Insulate the underside of a cold bath.

- Bath: −20 °C liquid, floor 152.4 mm square. Air below: 32 °C and sometimes humid. The heat leak through the insulation, not counting the sleeves and their studs, should stay under 3 W.
- A steel shelf lies 20 mm below the bath. Four rigid sleeves, 14 mm across, stand between them on a square of 96 mm about the floor's centre and carry the whole weight.
- A drain pipe, 12 mm across, goes down at x −58, y −27 from that centre. Its own lagging, 27 mm across, is glued on from below and closes round it.
- The bath's walls have insulation of their own, 20 mm thick, ending level with the bath's underside.
- No gap may let damp air reach cold metal.
- 1,500 a year.

Since the sleeves take the weight, the insulation can be soft. I use closed-cell foam, which does not soak up dew, in one slab 20 mm thick that fills the space to the shelf.

The leak is 0.036 W/mK × 0.0232 m² × 52 K / 0.02 m = 2.2 W.

The slab is 192.4 mm square, 20 mm larger than the bath on every side. It runs out under the wall insulation and closes the lower corner, where a slab of the bath's own size would leave an open joint beside cold metal.

Five holes of 14 mm are cored. The four sleeves fill theirs exactly; the drain pipe has 1 mm round it, which its lagging closes from below. A band knife and a corer do all of this without a die.

The model, in CadQuery:

```python
"""Jacket floor."""

import cadquery as cq

T = 1.2  # thickness of the bath's sheet
TANK_Y = 5
TANK_W = 150
FOAM = 20
TANK_OUT = TANK_W / 2 + T
DRAIN_X = -58
DRAIN_Y = -22
TANK_STUD_PITCH = 96
JACKET_HOLE = 14

foam = (
    cq.Workplane("XY")
    .box(2 * (TANK_OUT + FOAM), 2 * (TANK_OUT + FOAM), FOAM, centered=(True, True, False))
    .faces(">Z")
    .workplane()
    .pushPoints([(DRAIN_X, DRAIN_Y - TANK_Y)])
    .hole(JACKET_HOLE)
    .faces(">Z")
    .workplane()
    .rarray(TANK_STUD_PITCH, TANK_STUD_PITCH, 2, 2)
    .hole(JACKET_HOLE)
)

result = foam
```
